- Lower pivot of a block that carries a robot hand's thumb and turns half a turn about a vertical axis. 300 a year.
- Datum: the block's underside. The block has a round seat there, 36 across and 3 deep, with a 34 mm room above it.
- Below is a ball bearing with a 12 mm bore. Its inner ring, 14 outside, runs from 5.2 to 1.2 below the datum, and a 0.5 mm shim lies on top of it. Beyond the ring come shields that must not be touched.
- An electric lead comes down the axis. Its plug, 9 × 2.8, has to pass through.
- A fixed guide then stands on the axis, within a 7.7 mm circle, and must not rub.
- Load: about 50 N sideways at the bearing, and 12 N down from the thumb's press.

The plug decides this part: 9 × 2.8 mm has a diagonal of 9.4 mm, so the bore is 10 mm. Inside a 12 mm bearing that leaves a wall of only 1 mm. The load is light: 50 N acting 2.5 mm below the shoulder bends the tube with 125 N mm, about 1.4 MPa. I still choose 7075-T6, because a thin journal gets dented in handling. All of it is turned about one axis.

A 14 mm shoulder rests on the shim. It is no wider than the bearing's inner ring, so it cannot touch the shields. Above it a flange 3 mm thick is pressed into the block's seat with 0.04 mm of interference, which needs no screws and closes the room above.

The bore is countersunk at both ends so that the lead does not chafe, and the standing guide keeps more than 1 mm of air all round.

The model, in CadQuery:

```python
"""Block foot. Z points up along the swivel axis; the block's underside, the brief's datum, is at z = 18."""

import cadquery as cq

LOWER_BEARING_BORE = 12
LOWER_BEARING_WIDTH = 4
LOWER_BEARING_LIP = 0.8
SHIM = 0.5
COLLAR_HIGH = 16
BLOCK_BOTTOM = 18
FOOT_D = 36
FOOT_THICK = 3
PIVOT_BORE = 10

PIVOT_SEAT = COLLAR_HIGH + LOWER_BEARING_LIP
PIVOT_SHOULDER = PIVOT_SEAT + SHIM
PIVOT_BOTTOM = PIVOT_SEAT - LOWER_BEARING_WIDTH

# hollow lower pivot, pressed into the block; it turns round the lead's guide
foot = (
    cq.Workplane("XY", origin=(0, 0, PIVOT_BOTTOM))
    .circle(LOWER_BEARING_BORE / 2)
    .extrude(PIVOT_SHOULDER - PIVOT_BOTTOM)
    .faces(">Z").workplane()
    .circle(14 / 2)
    .extrude(BLOCK_BOTTOM - PIVOT_SHOULDER)
    .faces(">Z").workplane()
    .circle((FOOT_D + 0.04) / 2)
    .extrude(FOOT_THICK)
    .faces(">Z").workplane()
    .hole(PIVOT_BORE)
    .faces("<Z or >Z").edges()
    .chamfer(0.3)
)

result = foot
```
